- Stiffens the outer corner where a horizontal shelf meets the upright back plate of a welded body, beside a heavily loaded vertical pin.
- Datum: the line where the shelf's inner face meets the back plate's front face. The back plate ends 13 mm outboard of the rib's mid-plane.
- A pin boss of 110 mm diameter hangs from the shelf. Its axis is 89.6 mm ahead of the back plate and 42 mm inboard of the rib's mid-plane.
- A cylinder eye swings on that pin, from 102 mm off the shelf onward.
- The pin pushes the shelf toward the back plate with up to 220 kN. The shelf's own seam takes most of it.
- Mine service, outdoors. 160 needed a year.

The space decides this rib. The boss leaves little depth near the back plate, and the cylinder's eye limits the height. A plate 40 mm deep and 90 mm high fits: its nearest corner passes the boss by 4 mm, and it ends 12 mm short of the eye's level.

With so little depth, the stiffness has to come from thickness, so I use 19.05 mm S355. If the rib takes a third of the load, 73 kN passes through its 40 mm seam on the shelf: 73,000 / (40 × 19.05) = 96 MPa in shear.

It is laser cut and welded along the shelf and the back plate. The free corner is rounded by 8 mm. The outer face stays 3.5 mm inside the back plate's edge.

The part in OpenSCAD (millimetres):

```openscad
// Body end rib.

$fn = 96;

T19 = 19.05;
END_RIB = [40, 90];
corner_r = 8;

depth = END_RIB[0];
height = END_RIB[1];

// The rib's outline, with its top outer corner rounded.
module outline() {
    hull() {
        translate([-depth, 0])
            square([depth, height - corner_r]);
        translate([-depth + corner_r, 0])
            square([depth - corner_r, height]);
        translate([-depth + corner_r, height - corner_r])
            circle(corner_r);
    }
}

// A plate, even about its middle plane.
module plate(thickness) {
    linear_extrude(thickness, center = true)
        children();
}

plate(T19) outline();
```
